We need a link between a formed ABS shell and the flat panel behind it, high on one side of a cleaning robot. No screw may show on the shell.

Origin: robot's centreline, drive axle and floor; front toward −y. The panel's front face is at y = −460, with a 5.5 mm hole at x = 260, z = 900 for an M5 screw from behind. The screw reaches 7 mm past that face. The shell's inner face is nearly upright there: about 291 out at y = −460 and about 286 at y = −480, curving in toward the front. The surface file comes with this note.

Someone tugging at the shell can put 100 N on this point, in any direction. The shell comes off for service a few times a year. 200 a year, indoors.

One face has to lie flat on the panel and another has to follow a free-form shell. Printing gives both without a tool, and 200 a year is few enough for it. ABS is the shell's own material, so the same adhesive bonds both.

The block starts as 40 wide, 36 high and 24 deep, from x = 250 to 290. Where it would run into the shell, its outer side is cut to the shell's inner surface, less 0.2 mm for glue. Toward the panel and the lower edge the gap grows to about 3 mm, which the glue has to fill. It prints on its flat back, which makes the face on the panel the truest one.

A 6 mm hole, 12 deep, sits at x = 260 and takes an 8 mm long M5 insert set with heat. A thread cut in printed plastic would wear out over repeated service. The hole is 10 mm from the inner side, and the greater part of the block lies between screw and glue face.

CAD program (CadQuery, mm):

```python
"""Right cheek block."""

import math
import cadquery as cq

WALL = 3
FRONT_Y = -668
HALF_W = 325
FRONT_SEAM_Y = -340
FRONT_FULL = 3.6
PLAN_DRAFT = 2.5
SHELL_Z, WAIST_Z, TUCK = 359, 394, 8  # the shell tucks in below its waist
LEAN_Z, TOP_Z, LEAN, NARROW = 450, 1116, 70, 48  # above LEAN_Z the front leans back and narrows
SHELL_TOP_Z = 1104
BEVEL_W, BEVEL_DEEP, BEVEL_GIRTH, BEVEL_R = 75, 15, 335, 210  # the bevel round the face
FACE_Z = 822
FACE_BOND = 0.2
TUBE = 25
POST_Y = (-442.5, 182.5)
PANEL_T = 5
PANEL_Y = POST_Y[0] - TUBE / 2 - PANEL_T
SHELL_BLOCKS = ((284, 420), (260, 900))


def leaning(z):
    return (max(z - LEAN_Z, 0) / (TOP_Z - LEAN_Z)) ** 2


def tucked(z):
    return TUCK * min(max((WAIST_Z - z) / (WAIST_Z - SHELL_Z), 0), 1)


def corner(half, y0, y1, full):
    """A quarter of the plan, from the middle line at y1 round to the seam at y0."""
    points = []
    for k in range(241):
        turn = math.radians(k * 90 / 240)
        reach = (math.sin(turn) ** full + abs(math.cos(turn)) ** full) ** (-1 / full)
        depth = (y1 - y0) * reach * math.cos(turn)
        across = (half - abs(depth) * math.tan(math.radians(PLAN_DRAFT))) * reach * math.sin(turn)
        points.append(cq.Vector(across, y0 + depth))
    return points


def girth(points):
    run = [0]
    for a, b in zip(points, points[1:]):
        run.append(run[-1] + (b - a).Length)
    return run


def inward(points, depths):
    """Each point of a plan line moved in by its depth; a line that starts on the middle keeps its ends on the middle and the seam."""
    moved = []
    for k, (point, depth) in enumerate(zip(points, depths)):
        if k == 0 and abs(point.x) < 1e-6:
            normal = cq.Vector(0, 1)
        elif k == len(points) - 1:
            normal = cq.Vector(-1, 0)
        else:
            way = (points[k + 1] - points[max(k - 1, 0)]).normalized()
            normal = cq.Vector(-way.y, way.x)
        moved.append(point + normal * depth)
    return moved


def spaced(points, count):
    run = girth(points)
    spots = [points[0]]
    for k in range(1, count):
        s = run[-1] * k / count
        i = max(j for j, r in enumerate(run) if r <= s)
        spots.append(points[i] + (points[i + 1] - points[i]) * ((s - run[i]) / (run[i + 1] - run[i])))
    return [*spots, points[-1]]


def bevel(around, z):
    """How far the bevel round the face sets the front back, at a distance round the girth."""
    across, below = around - (BEVEL_GIRTH - BEVEL_R), FACE_Z + BEVEL_R - z
    outside = math.hypot(max(across, 0), max(below, 0)) - BEVEL_R
    knee = lambda v: (v + math.hypot(v, 8)) / 2
    return BEVEL_DEEP * (knee(BEVEL_W - outside) - knee(-outside)) / BEVEL_W


def front_points(z):
    points = corner(HALF_W - NARROW * leaning(z), FRONT_SEAM_Y, FRONT_Y + LEAN * leaning(z), FRONT_FULL)
    return spaced(inward(points, [tucked(z) + bevel(around, z) for around in girth(points)]), 20)


def front_outline(z, inset, back):
    """A spline from the -x seam to the +x seam through the points of its +x half, closed behind its chord."""
    half = inward(front_points(z), [inset] * 21)
    points = [(-p.x, p.y) for p in half[:0:-1]] + [(p.x, p.y) for p in half]
    return (
        cq.Workplane("XY", origin=(0, 0, z))
        .spline(points, parameters=[float(k) for k in range(len(points))])
        .lineTo(points[-1][0], points[-1][1] + back)
        .lineTo(points[0][0], points[0][1] + back)
        .close()
        .val()
    )


def front_levels(low, high):
    """The front's rows that cover two heights; all its lofts share them."""
    step = (SHELL_TOP_Z - WAIST_Z) / 36
    return [WAIST_Z + k * step for k in range(40) if low - step + 0.01 < WAIST_Z + k * step < high + step - 0.01]


def front_body(inset, low, high):
    """All that lies behind the front's surface between two heights."""
    outlines = [front_outline(z, inset, 20) for z in front_levels(low, high)]
    return cq.Workplane(obj=cq.Solid.makeLoft(outlines))


def cover_block(x, z, back_y, skin):
    """A block bonded into a cover, with the hole of an M5 insert; its back lies on the panel."""
    insert_hole = cq.Workplane("XZ", origin=(x, back_y, z)).circle(3).extrude(12)
    return (
        cq.Workplane("XY", origin=(x + math.copysign(10, x), back_y - 24 / 2, z))
        .box(40, 24, 36)
        .intersect(skin)
        .cut(insert_hole)
    )


x, z = SHELL_BLOCKS[1]

result = cover_block(x, z, PANEL_Y, front_body(WALL + FACE_BOND, z - 60, z + 60))
```
